This housing holds a wet electrode stack upright; 5 a year. Datum: the stack's middle, on the front rim.

- Stack: six cloths 40 × 40 × 0.5 mm, 3.4 mm thick in all, from 1.7 to 5.1 mm deep. Tabs 14 mm wide reach x = 29 at y = ±11 and need 0.6 mm of sealant behind.
- Paper, 43.5 × 51.5 mm, lies 3.4 mm deep.
- A 0.5 mm fibre, 4 mm deep, runs up and down eight times at 5 mm pitch, with bends centred at y = ±21.5. Its ends leave upwards at x = ±17.5, to be potted under soft seals.
- Leads, 1 mm, leave to the right: y = 11, 2.7 deep; y = −11, 4 deep.
- The lid's M3 screws: x = −28, 4, 36 at y = ±33; x = −28, 36 at y = 0. Its seal runs round x = −23.5 to 31.5, y = ±27.5.
- M3, centred 4 mm behind the rim, from above at x = ±10, from below at −11 and 19, reaching 6.5 mm in.

Salt solution; air bubbles must be visible.

Salt water and the wish to see bubbles lead to clear acrylic. For five a year I mill it from sheet, 72 × 74 × 8 mm.

The cavity is stepped. A 44 × 52 mm pocket, 3.4 mm deep, carries the paper on its ledges. A 41 mm square bed below it, 5.1 mm deep, takes the rear cloths. Two bays at the side go down to 5.7 mm for the tabs and their sealant, which leaves a 2.3 mm floor.

Grooves 1.5 mm wide in the ledges guide the fibre's bends and mould the resin that fixes them. The fibre's ends rise through 1.2 mm wells in the 11 mm top wall, long enough for potting with an open port above.

The side walls are at least 10 mm thick, which gives room for the seal and the lid's screws outside it. The screws from above and below have blind holes 9.5 mm deep, threaded for 7.5, so 1.5 mm of wall keeps them out of the wet pocket. The leads pass through 1.6 mm holes, filled with sealant.

CAD program (CadQuery, mm):

```python
"""Case, drawn lying on its back: x = y = 0 is the stack's middle, y points up in use, z = 0 is the back face and z = 8 the front rim.
The names in _Y, and y and z in CONTACTS, are those of the case stood upright: y runs backward from its mid-thickness, and z up."""

import cadquery as cq

CLOTH, CLOTH_T = 40, 0.5  # three layers of 16 cm2 to an electrode
TAB_AT = 11
PAPER_T = 0.2
FIBRE_D = 0.5
RUNS, RUN_PITCH, RUN_L = 8, 5, 43
FIBRE_ROOM = 0.2  # between the cloths beside the fibre: over a run the six cloths give 10 %
CONTACT_COVER = 0.6
LEAD_HOLE = 1.6
POCKET_W, POCKET_H, POCKET_R, CLOTH_PLAY = 44, 52, 2, 0.5
RIM, SOLE, CASE_T, CASE_R, EDGE = 10, 11, 8, 4, 0.3
BAY_L, BAY_W = 8, 16
TRACK_W, TRACK_PLAY = 1.5, 0.05  # grooves in the pocket's ledges: the fibre is wound into them, and they mould the resin that fixes its bends
WELL_D = 1.2
PORT_MOUTH = 1.6
SCREW_EDGE = 4
SOLE_SCREW_X, BLIND_DRILL, BLIND_TAP = 15, 9.5, 7.5
CASE_W, CASE_H = POCKET_W + BAY_L + 2 * RIM, POCKET_H + 2 * SOLE
CASE_SHIFT = BAY_L / 2  # the outline's middle beside the stack's, as the bays are on one side only
LID_SCREWS = [(CASE_SHIFT + i * (CASE_W / 2 - SCREW_EDGE), j * (CASE_H / 2 - SCREW_EDGE)) for i, j in ((-1, -1), (0, -1), (1, -1), (1, 0), (1, 1), (0, 1), (-1, 1), (-1, 0))]
CLAMP_SCREW_X = 10
BASE_Y = 24
SCREW_D = 3
SCREW_CORE = 2.5
MID_X = (RUNS - 1) * RUN_PITCH / 2
RIM_Y, BACK_Y = -CASE_T / 2, CASE_T / 2
FLOOR_Y = FIBRE_ROOM / 2 + 2 * CLOTH_T
LEDGE_Y = -FIBRE_ROOM / 2 - CLOTH_T
PLUS_FACES = [LEDGE_Y - PAPER_T - k * CLOTH_T for k in (2, 1, 0)]  # each cloth's back face
CONTACTS = [(PLUS_FACES[1], TAB_AT), (0, -TAB_AT)]  # y, and z from the stack's middle
LEDGE_DEEP, BED_DEEP, BAY_DEEP, TRACK_DEEP = (y - RIM_Y for y in (LEDGE_Y, FLOOR_Y, FLOOR_Y + CONTACT_COVER, FIBRE_D / 2 + TRACK_PLAY))
TRACK_R = (RUN_PITCH - FIBRE_D + TRACK_W) / 2 - TRACK_PLAY
FIBRE_BENDS = [((k + 0.5) * RUN_PITCH - MID_X, -(-1) ** k) for k in range(RUNS - 1)]  # x from the stack's middle, and 1 above it or -1 below
PORTS = [-MID_X, MID_X]  # the fibre's two ends, x from the stack's middle
BASE_SCREWS = [(side * SOLE_SCREW_X, -BASE_Y) for side in (-1, 1)]
CLAMP_SCREWS = [(side * CLAMP_SCREW_X, 0) for side in (-1, 1)]
LEAD_HOLES = [(z, BACK_Y - y) for y, z in CONTACTS]  # y and z in the case


def rounded(width, height, radius, at=(0, 0)):
    return cq.Sketch().push([at]).rect(width, height).reset().vertices().fillet(radius).reset()


def case_outline():
    return rounded(CASE_W, CASE_H, CASE_R, (CASE_SHIFT, 0))


def pocket_outline():
    return rounded(POCKET_W, POCKET_H, POCKET_R)


def bed_outline():
    """Where the minus electrode lies, below the ledges."""
    return rounded(CLOTH + 2 * CLOTH_PLAY, CLOTH + 2 * CLOTH_PLAY, POCKET_R)


def bay_outline(y):
    start, end = CLOTH / 2 - POCKET_R, POCKET_W / 2 + BAY_L
    return rounded(end - start, BAY_W, POCKET_R, ((start + end) / 2, y))


front = cq.Workplane("XY", origin=(0, 0, CASE_T))
top = cq.Workplane("ZX", origin=(0, CASE_H / 2, BACK_Y))  # its points are (z, x)
sole = cq.Workplane("XZ", origin=(0, -CASE_H / 2, BACK_Y))
bay_side = cq.Workplane("YZ", origin=(CASE_SHIFT + CASE_W / 2, 0, 0))

case = cq.Workplane("XY").placeSketch(case_outline()).extrude(CASE_T)
case = case.faces("<Z").edges().chamfer(EDGE)
for outline, depth in ((pocket_outline(), LEDGE_DEEP), (bed_outline(), BED_DEEP), (bay_outline(TAB_AT), BAY_DEEP), (bay_outline(-TAB_AT), BAY_DEEP)):
    case = case.copyWorkplane(front).placeSketch(outline).cutBlind(-depth)

bends = [(x, side * (RUN_L / 2 - RUN_PITCH)) for x, side in FIBRE_BENDS]
case = (
    case.copyWorkplane(front)
    .pushPoints(bends)
    .slot2D(2 * (RUN_PITCH + TRACK_R) + TRACK_W, 2 * TRACK_R + TRACK_W, 90)
    .pushPoints(bends)
    .slot2D(2 * (RUN_PITCH + TRACK_R) - TRACK_W, 2 * TRACK_R - TRACK_W, 90)
    .pushPoints([(x, POCKET_H / 2 - RUN_PITCH) for x in PORTS])
    .slot2D(2 * RUN_PITCH, TRACK_W, 90)
    .cutBlind(-TRACK_DEEP)
)

case = case.copyWorkplane(front).pushPoints(LID_SCREWS).hole(SCREW_D)
for face, points in (
    (sole, [(CASE_SHIFT + x, 0) for x, _ in BASE_SCREWS]),
    (top, [(0, x) for x, _ in CLAMP_SCREWS]),
):
    case = case.copyWorkplane(face).pushPoints(points).hole(SCREW_D, BLIND_TAP)
    case = case.copyWorkplane(face).pushPoints(points).hole(SCREW_CORE, BLIND_DRILL)
case = case.copyWorkplane(top).pushPoints([(0, x) for x in PORTS]).cskHole(WELL_D, PORT_MOUTH, 90, SOLE + 1)
case = case.copyWorkplane(bay_side).pushPoints(LEAD_HOLES).hole(LEAD_HOLE, RIM + 1)

result = case
```
